First gear of a tiny toy's drive: it takes the motor's turn to a wheel beside it, at 3:1.

Axial positions are in mm from the bulkhead face in front of the motor.

- Motor shaft: 0.8 across, plain, ends at 1.25.
- Wheel: 27 teeth, module 0.3, 20° pressure angle, profile shift -0.3, addendum 1.25 modules; it lies from 0.1 to 1.3, at a centre distance of 5.4.
- The bulkhead comes down over the shaft after the gear is on, with a slot 2.4 wide. Keep the teeth at least 0.3 from its face.
- Free room to 1.55, within 6 across.
- Up to 18,000 rpm both ways; 0.1 mN·m at stall.
- Greased, indoors. Pushed on without glue.
- 300,000 a year.

A 3:1 ratio on 27 teeth means nine teeth, few enough for thin roots. A profile shift of +0.3 thickens them and matches the wheel's -0.3, so the centres stay at 5.4 mm.

Load is no problem: 0.1 mN·m at a 1.35 mm pitch radius is 0.07 N on a tooth. Moulded PA6 carries that and runs quietly at speed.

The gear is 1.2 mm long. Its first 0.4 mm is a plain hub, 1.9 mm across, which clears the 2.4 mm slot and holds the teeth off the bulkhead. The other 0.8 mm is toothed, all of it within the wheel's width.

The bore is six-sided, 0.75 mm across flats. Its flats crush on the 0.8 mm shaft, which grips without the hoop stress of a full round press fit. Between the bore's corners and the tooth roots 0.55 mm is left. A small chamfer leads the shaft in.

CAD program (CadQuery, mm):

```python
"""Motor pinion. z = 0 is the hub's end, 0.05 in front of the bulkhead face; z runs away from the motor."""

from math import acos, cos, pi, radians, sin, tan
import cadquery as cq

TIGHT = 0.05
LEAD_IN = 0.3
MODULE = 0.3
PINION_TEETH = 9
PRESSURE_ANGLE, BACKLASH, ROOT_CLEARANCE = 20, 0.05, 0.25
SHIFT, PINION_ADDENDUM, WHEEL_ADDENDUM = 0.3, 0.95, 1.25  # in modules
MOTOR_SHAFT_D = 0.8
MOTOR_PINION_L, MOTOR_PINION_AF = 1.2, 0.75  # the flats of its hexagonal bore crush on the shaft
MOTOR_HUB_D = 1.9
MOTOR_HUB_L = 0.4


def lead_in(z, d, way, depth=LEAD_IN):
    """The chamfer at the mouth of a bore; way is 1 if the bore runs up from there."""
    end = z + way * depth
    return (
        cq.Workplane("XZ")
        .polyline([(0, z), (d / 2 + depth / 2, z), (d / 2 - depth / 6, end), (0, end)])
        .close()
        .revolve()
    )


def gear_outline(teeth, z=0):
    """The involute teeth of a pinion or a wheel, one of them on +x."""
    shift, addendum, mate = (SHIFT, PINION_ADDENDUM, WHEEL_ADDENDUM) if teeth == PINION_TEETH else (-SHIFT, WHEEL_ADDENDUM, PINION_ADDENDUM)
    pitch, angle = MODULE * teeth / 2, radians(PRESSURE_ANGLE)
    base, tip, root = pitch * cos(angle), pitch + MODULE * (shift + addendum), pitch + MODULE * (shift - mate - ROOT_CLEARANCE)
    thickness = MODULE * (pi / 2 + 2 * shift * tan(angle)) - BACKLASH / 2

    def flank(r, tooth, side):
        roll = acos(min(base / r, 1))
        a = 2 * pi * tooth / teeth + side * (thickness / pitch / 2 + tan(angle) - angle - tan(roll) + roll)
        return r * cos(a), r * sin(a)

    outline = cq.Workplane("XY", origin=(0, 0, z)).moveTo(*flank(root, 0, -1))
    for k in range(teeth):
        if k > 0:
            outline = outline.lineTo(*flank(root, k, -1))
        outline = (
            outline.lineTo(*flank(base, k, -1))
            .threePointArc(flank((base + tip) / 2, k, -1), flank(tip, k, -1))
            .lineTo(*flank(tip, k, 1))
            .threePointArc(flank((base + tip) / 2, k, 1), flank(base, k, 1))
            .lineTo(*flank(root, k, 1))
        )
    return outline.close()


pinion = (
    cq.Workplane("XY")
    .circle(MOTOR_HUB_D / 2)
    .extrude(MOTOR_HUB_L)
    .union(gear_outline(PINION_TEETH, MOTOR_HUB_L).extrude(MOTOR_PINION_L - MOTOR_HUB_L))
)
bore = cq.Workplane("XY").polygon(6, MOTOR_PINION_AF / cos(pi / 6)).extrude(MOTOR_PINION_L)
pinion = pinion.cut(bore).cut(lead_in(0, MOTOR_SHAFT_D + TIGHT, 1, LEAD_IN / 2))

result = pinion
```
